A guard is needed for the open gears at the front of a radio-controlled crawler's gearbox, 400 a year. It must keep out stones and mud while letting staff see the gears and the clutch spring. It sits on a flat plate; from the spur's axis on that plate (x sideways, z up), M2 threads lie at (-26.5, 7), (26.5, 7) and (-3.5, -37.5) mm. The spur is 45.5 mm across and ends 7 mm off the plate; a 24 mm clutch reaches 10 mm, and its 9 mm spring, M3 nut and shaft end reach 24 mm. The motor axis is at (-17.9, -21.3), moves 1.1 mm either way along the line to the spur, and carries pinions up to 14.3 mm across. With the guard on, staff must reach the clutch nut and the motor's M3 screws at (-8.3, -29.3) and (-27.4, -13.2).

Staff have to see through it and stones will hit it, so it is clear polycarbonate. Injection moulding forms the shell, nose and ears in one piece, parted at the rim.

The wall is 1.3 mm. Two arcs of 25 and 18.5 mm radius wrap the spur and the motor end, joined by tangents. With 2° of draft, about 0.7 mm remains between the wall and the spur's tips at the spur's outer face. The main shell is only 14 mm high; a narrow nose rises to 26.5 mm over the spring and shaft end.

A 9.5 mm hole in the nose admits a nut driver. Left open, it would let in grit, mud and stones of nearly 2 mm, which fit between the nose and the spring. So a soft silicone cap of 14 mm bore and 8 mm depth is pushed over the nose's end. The nose is 15 to 15.6 mm across there, so the cap is stretched by at least 1 mm and grips; a 15 mm bore would hardly hold at the tip. It pulls off for the nut driver and leaves the spring in view. Soft PVC won't do, as its plasticiser can crack polycarbonate. Two 6 mm holes lie over the motor screws, and a nylon plug snaps into each. The cap and both plugs must be in place whenever the crawler runs. All three are bought, so the program draws only the guard.

Three 2 mm ears take the M2 screws in 2.2 mm holes. The screws must go in dry and only snug, because thread locker can crack polycarbonate.

CAD program (CadQuery, mm):

```python
"""Spur cover. The spur's axis is at x = 0, z = 130; the plate's face is at y = -15.5, and the cover rises from it toward -y."""

from math import acos, atan2, cos, degrees, radians, sin, tan
import cadquery as cq

CLEAR = {1.6: 1.8, 2: 2.2, 2.5: 2.7, 3: 3.2, 4: 4.2}
SPUR_MODULE = 25.4 / 48
PINION_N = 21
SPUR_N = 84
TOP_AT = (0, 130)
MOTOR_ANGLE = 230
CASE_Y = 13
PLATE_T, COVER_R, COVER_MOTOR_R, COVER_H, COVER_NOSE_R, COVER_NOSE_H, COVER_WALL, COVER_EAR_T = 2.5, 25, 18.5, 14, 7.5, 26.5, 1.3, 2
COVER_SCREWS, NUT_DRIVER_HOLE = [(-26.5, 137), (26.5, 137), (-3.5, 92.5)], 9.5
MOTOR_HOLES = 25
PLUG_HOLE = 6


def polar(centre, radius, angle):
    return centre[0] + radius * cos(radians(angle)), centre[1] + radius * sin(radians(angle))


def bearing_to(a, b):
    return degrees(atan2(b[1] - a[1], b[0] - a[0]))


TO_MOTOR = SPUR_MODULE * (PINION_N + SPUR_N) / 2
MOTOR_AT = polar(TOP_AT, TO_MOTOR, MOTOR_ANGLE)
MOTOR_SCREWS = [polar(MOTOR_AT, MOTOR_HOLES / 2, MOTOR_ANGLE + turn) for turn in (90, -90)]
PLATE_Y = -CASE_Y - PLATE_T


def front_at(y):
    return cq.Workplane("XZ", origin=(0, y, 0))


def drill(points, d, depth):
    return front_at(PLATE_Y).pushPoints(points).circle(d / 2).extrude(depth)


def gear_cover_plan(y, inset=0):
    big, small = COVER_R - inset, COVER_MOTOR_R - inset
    spread = degrees(acos((big - small) / TO_MOTOR))
    left, right = MOTOR_ANGLE - spread, MOTOR_ANGLE + spread
    return (
        front_at(y)
        .moveTo(*polar(TOP_AT, big, right))
        .threePointArc(polar(TOP_AT, big, MOTOR_ANGLE + 180), polar(TOP_AT, big, left))
        .lineTo(*polar(MOTOR_AT, small, left))
        .threePointArc(polar(MOTOR_AT, small, MOTOR_ANGLE), polar(MOTOR_AT, small, right))
        .close()
        .val()
    )


def cover_ears():
    ears = cq.Workplane("XZ")
    for screw, hub in zip(COVER_SCREWS, (TOP_AT, TOP_AT, MOTOR_AT)):
        inward = bearing_to(screw, hub)
        ears = ears.add(front_at(PLATE_Y).moveTo(*polar(screw, 2, inward)).slot2D(4 + 7, 7, inward).extrude(COVER_EAR_T))
    return ears


def gear_cover_body(wall, past=0):
    """The outside of the spur cover, or with a wall the room inside it."""
    slope, nose = tan(radians(2)), COVER_NOSE_R - wall
    plans = [gear_cover_plan(PLATE_Y + past, wall - slope * past), gear_cover_plan(PLATE_Y - COVER_H + wall, wall + slope * (COVER_H - wall))]
    body = cq.Workplane(obj=cq.Solid.makeLoft(plans, True)).faces("<Y").edges().fillet(2.5 - wall)

    foot, tip = (nose + 0.45, COVER_H - wall), (nose, COVER_NOSE_H - wall)
    profile = (
        cq.Sketch()
        .polygon([(0, 2), (nose + 3, 2), (nose + 3, COVER_H - wall), foot, tip, (0, COVER_NOSE_H - wall), (0, 2)])
        .vertices(cq.selectors.NearestToPointSelector((*foot, 0)))
        .fillet(0.7 + wall)
        .reset()
        .vertices(cq.selectors.NearestToPointSelector((*tip, 0)))
        .fillet(2.3 - wall)
        .reset()
    )
    side = cq.Plane(origin=(TOP_AT[0], PLATE_Y, TOP_AT[1]), xDir=(1, 0, 0), normal=(0, 0, -1))
    return body.union(cq.Workplane(side).placeSketch(profile).revolve(360, (0, 0, 0), (0, 1, 0)))


outside, room = gear_cover_body(0), gear_cover_body(COVER_WALL, 1)
cover = outside
for ear in cover_ears().vals():
    cover = cover.union(cq.Workplane(obj=ear))
cover = (
    cover.cut(room)
    .cut(drill(COVER_SCREWS, CLEAR[2], COVER_EAR_T))
    .cut(drill([TOP_AT], NUT_DRIVER_HOLE, COVER_NOSE_H))  # the slipper is set with the cover on; a push-on silicone cap then closes the nose
    # The motor goes in from behind with its pinion (to 22 teeth) on, and is screwed and meshed through these
    .cut(drill(MOTOR_SCREWS, PLUG_HOLE, COVER_H))
)

result = cover
```
